This is the block that carries the driven pulley at the end of a linear axis, 300 a year. Use the pulley's centre as datum: x away from the frame, y along the shaft, z up.

Two 6204 bearings (47 × 14 mm) sit with their inner faces at y = ±20 and share 3,360 N towards the frame. The pulley is 43 mm over its flanges, and the belt round it 40 mm. Shaft, pulley and bearings enter together from −y. A retainer at y = −36 (M4 on a 56 mm circle, at 45°) and a motor adapter at y = 36 (M5 at x = ±29, z = 14 and x = ±14, z = −29) have short 46.95 mm spigots that hold the bearings' outer rings.

The mounting plate lies at x = −40, with M6 screws at y = ±26, z = ±28 and 4 mm dowels at y = ±26, z = 0. Technicians must change the belt with the motor in place.

If the belt is to come off with the motor on, it has to leave backwards. So a pocket 40 mm wide and 54 high goes right through the block along x, with a cover screwed on behind. Its roof and floor lie 5.5 mm beyond the flanges' rims, but its rounded corners come closer: at the flanges' outer edges the bearing bore leaves 2 mm all round, which is enough.

That leaves two side walls 16 mm thick. Both bearing seats are plain 47 mm bores through them, cut in one pass, so they are in line and the 43 mm flanges pass through. No shoulder is needed, as the spigots hold the rings. The seat pressure is low: 1,680 N / (47 × 14) = 2.6 MPa.

The block is 6061, 77 × 72 × 72 mm, milled and anodised black with the seats masked to keep their size. The dowel holes are only 9 mm deep, which with the drill's point leaves nearly 4 mm to the bearing bore. Four M3 threads at the back take the cover.

CAD program (build123d, mm):

```python
"""Pulley housing."""

import math
from build123d import *

TAP_DRILL = {3: 2.5, 4: 3.3, 5: 4.2, 6: 5, 8: 6.8}
RUN_OUT = 3  # drilled deeper than tapped
DRILL_POINT = 140
LEAD_IN, MOUTH = 0.5, 0.3  # chamfers of seats, and of tapped and reamed holes
DOWEL_DRILL = 3.8
DOWEL_SLIP = 4.02
DOWEL_DEPTH = 9
HOUSING_L, HOUSING_W, HOUSING_H, HOUSING_R = 80, 72, 72, 3  # the length is with the cover
POCKET_W, POCKET_H, POCKET_R = 40, 54, 8.5  # right through, so that the belt is led round the pulley from behind
COVER_T = 3
COVER_THREAD = 8
COVER_SCREWS = [(s * 28, t * 24) for s in (-1, 1) for t in (-1, 1)]
HOUSING_BACK = HOUSING_L / 2 - COVER_T
HOUSING_SCREW_Y, HOUSING_THREAD, SIDE_THREAD = 26, 16, 11
HOUSING_SCREWS = [(s * HOUSING_SCREW_Y, t * 28) for s in (-1, 1) for t in (-1, 1)]
HOUSING_DOWELS = [(s * HOUSING_SCREW_Y, 0) for s in (-1, 1)]
DRIVE_BEARING = (20, 28.6, 47, 14)  # 6204: bore, inner ring, outside, width; C 12.8 kN, 39,000 h at 1 m/s and a mean of 2,420 N on the pulley, shared by two bearings
RETAINER_PCD = 56
ADAPTER_SCREWS = [(s * x, down) for s in (-1, 1) for x, down in ((29, -14), (14, 29))]  # x and distance down; clear of the motor adapter's two access holes for a hex key; the adapter fits one way only


def tan(degrees):
    return math.tan(math.radians(degrees))


def turned_by(point, degrees):
    c, s = math.cos(math.radians(degrees)), math.sin(math.radians(degrees))
    return point[0] * c - point[1] * s, point[0] * s + point[1] * c


def bolt_circle(pcd):
    return [turned_by((pcd / 2, 0), 45 + 90 * k) for k in range(4)]


def revolved(*profile):
    """A solid about z from (radius, z) corners."""
    with BuildPart(mode=Mode.PRIVATE) as solid:
        with BuildSketch(Plane.XZ):
            Polygon(*profile, align=None)
        revolve(axis=Axis.Z)
    return solid.part


def blind_hole(d, depth, drill):
    """The room of a tapped or reamed blind hole, downward from z = 0, with the drill's run-out and point."""
    end = depth + RUN_OUT
    return revolved((0, 0), (d / 2 + MOUTH, 0), (d / 2, -MOUTH), (d / 2, -depth), (drill / 2, -depth), (drill / 2, -end),
                    (0, -end - drill / 2 / tan(DRILL_POINT / 2)))


def tapped(size, depth):
    return blind_hole(size, depth, TAP_DRILL[size])


def dowel_hole():
    return blind_hole(DOWEL_SLIP, DOWEL_DEPTH, DOWEL_DRILL)


def facing(points, normal):
    """Places on a face, with z out of the metal."""
    return [Plane(p, z_dir=normal).location for p in points]


front, side, seat = -HOUSING_L / 2, HOUSING_W / 2, DRIVE_BEARING[2] / 2
with BuildPart() as housing:
    with Locations((-COVER_T / 2, 0)):
        Box(HOUSING_BACK - front, HOUSING_W, HOUSING_H)
    fillet(housing.edges().filter_by(Axis.Y).group_by(Axis.X)[-1], HOUSING_R)
    with BuildSketch(Plane.YZ.offset(front)):
        RectangleRounded(POCKET_W, POCKET_H, POCKET_R)
    extrude(amount=HOUSING_L, mode=Mode.SUBTRACT)
    for s in (-1, 1):
        with Locations(facing([(0, s * side, 0)], (0, s, 0))):
            CounterSinkHole(seat, seat + LEAD_IN, counter_sink_angle=90)
    with Locations(facing([(front, y, z) for y, z in HOUSING_SCREWS], (-1, 0, 0))):
        add(tapped(6, HOUSING_THREAD), mode=Mode.SUBTRACT)
    with Locations(facing([(front, y, z) for y, z in HOUSING_DOWELS], (-1, 0, 0))):
        add(dowel_hole(), mode=Mode.SUBTRACT)
    with Locations(facing([(x, side, -down) for x, down in ADAPTER_SCREWS], (0, 1, 0))):
        add(tapped(5, SIDE_THREAD), mode=Mode.SUBTRACT)
    with Locations(facing([(x, -side, z) for x, z in bolt_circle(RETAINER_PCD)], (0, -1, 0))):
        add(tapped(4, SIDE_THREAD), mode=Mode.SUBTRACT)
    with Locations(facing([(HOUSING_BACK, y, z) for y, z in COVER_SCREWS], (1, 0, 0))):
        add(tapped(3, COVER_THREAD), mode=Mode.SUBTRACT)

result = housing.part
```
